A robot's column carries a small circuit board that reads the motors' angle sensors. It needs a housing on a steel plate. Datum: the middle of the housing's back.

- Plate: two M4 threads at (±42, 0). At (0, 0) a cable grommet stands 2 mm high and 34 mm across.
- Board: 92 × 80 × 1.6 mm, four M4 screws on 74 × 60 mm, parallel to the back. Leads come up through it from the grommet; allow 12 mm between grommet and board.
- Above the board the leads loop up to 31 mm high.
- Two 6 mm leads enter through the -x side at y = -3 and y = 26, in grommets for 22 mm holes.
- Lid: flat, 112 mm square, four M4 on a 98 mm square.
- Back and lid seal on flat gaskets; IP54.
- On the +y side other cables start 58 mm from the middle.
- 1,000 a year; tooling must stay modest.

The box needs thick corners for the lid's threads, posts for the board and flat sealing faces, all in one piece. Folded sheet would need those added. I sand-cast it in A356 round a core, machine it and paint it; a thousand a year pays for a pattern.

Height follows from the stack: board seat at 16 mm, 1.6 mm of board and 31 mm of loops make 48.6, so 54 mm leaves about 5 under the lid. The sides lean out by 1.2° for the mould, from 110 mm at the back to just over 112 at the rim, which matches the lid and stays inside 58 mm.

Walls are about 5 mm. Blocks in the corners take M4 threads 11 mm deep, and stop just short of the board's corners. The floor is 6.5 mm, spot-faced to 5 under the two mounting screws. A 38 mm port clears the grommet. The two lead entries get flat seats 28 mm across, because a grommet seals poorly on a raw, leaning wall.

The part in CadQuery (millimetres):

```python
"""Converter box."""

import math
import cadquery as cq

STOCK = 2.5
PITCH = {3: 0.5, 4: 0.7, 5: 0.8, 6: 1, 8: 1.25, 10: 1.5, 12: 1.5, 14: 1.5, 16: 1.5}
CLEAR = {3: 3.4, 4: 4.5, 5: 5.5, 6: 6.6, 8: 9, 10: 11}
LEAD_HOLE = 22
BOX_SIDE = 112
BOX_HEIGHT = 54
BOX_WALL = 4
BOX_PORT = 38
LID_SQUARE = 98
BOX_SCREWS = ((-42, 0), (42, 0))
BOARD_HOLES = (74, 60)
BOARD_Z = 16
BOARD_SOCKETS = {"supply": (36, 0), "trunk": (-5, -33), "A1": (-27, -3), "A2": (-27, 26)}


def corners(length, width):
    return [(x * length / 2, y * width / 2) for x, y in ((-1, -1), (1, -1), (1, 1), (-1, 1))]


BOX_ENTRIES = [(y, 0) for _, y in (BOARD_SOCKETS["A1"], BOARD_SOCKETS["A2"])]


def level(z):
    """A horizontal workplane at height z."""
    return cq.Workplane("XY", origin=(0, 0, z))


def tap_drill(d, depth):
    """Diameter and depth of the hole under a thread."""
    return round(d - PITCH[d] + 0.01, 1), depth + 2 * PITCH[d]


def skin_section(z):
    """The outside at height z, drafted from the back of the casting."""
    side = BOX_SIDE - 2 + 2 * (z + STOCK) * math.tan(math.radians(1.2))
    return cq.Sketch().rect(side, side).vertices().fillet(7).moved(cq.Location((0, 0, z)))


def room_section(z, less):
    """The cross between the lid screws at height z, each side moved in by less."""
    wide, narrow = BOX_SIDE / 2 - BOX_WALL - 0.5 - less, LID_SQUARE / 2 - 6 - less
    points = [
        (wide, narrow), (narrow, narrow), (narrow, wide),
        (-narrow, wide), (-narrow, narrow), (-wide, narrow),
        (-wide, -narrow), (-narrow, -narrow), (-narrow, -wide),
        (narrow, -wide), (narrow, -narrow), (wide, -narrow),
    ]
    return cq.Sketch().polygon(points + points[:1]).vertices().fillet(3.5).moved(cq.Location((0, 0, z)))


skin = cq.Workplane("XY").placeSketch(skin_section(0), skin_section(BOX_HEIGHT)).loft(ruled=True)

post = cq.Solid.makeCone(11 / 2, 8 / 2, BOARD_Z + 1.5 - 4)
posts = level(4).pushPoints(corners(*BOARD_HOLES)).eachpoint(lambda loc: post.moved(loc))
room = (
    cq.Workplane("XY")
    .placeSketch(room_section(6.5, 4), room_section(9, 1.6), room_section(BOX_HEIGHT + 6, 0))
    .loft(ruled=True)
    .cut(posts)
)

box = skin.cut(room)

# mounting screws and their seats
box = box.copyWorkplane(level(8)).pushPoints(BOX_SCREWS).hole(CLEAR[4], 8)
box = box.copyWorkplane(level(5 + 2)).pushPoints(BOX_SCREWS).hole(10, 2)

# cable port
box = box.copyWorkplane(level(8)).pushPoints([(0, 0)]).hole(BOX_PORT, 8)

# board posts
box = box.copyWorkplane(level(BOARD_Z + 2)).pushPoints(corners(*BOARD_HOLES)).hole(10, 2)

# lid screws
core, deep = tap_drill(4, 11)
box = box.copyWorkplane(level(BOX_HEIGHT)).pushPoints(corners(LID_SQUARE, LID_SQUARE)).cboreHole(core, 4, 11, deep)

# board screws
core, deep = tap_drill(4, 8)
box = box.copyWorkplane(level(BOARD_Z)).pushPoints(corners(*BOARD_HOLES)).cboreHole(core, 4, 8, deep)

# lead entries with their grommet seats
entry = cq.Workplane(cq.Plane(origin=(-BOX_SIDE / 2 - 1, 0, 38), xDir=(0, 1, 0), normal=(-1, 0, 0)))
box = box.copyWorkplane(entry).pushPoints(BOX_ENTRIES).cboreHole(LEAD_HOLE, LEAD_HOLE + 6, 3, 3 + 7)

result = box
```
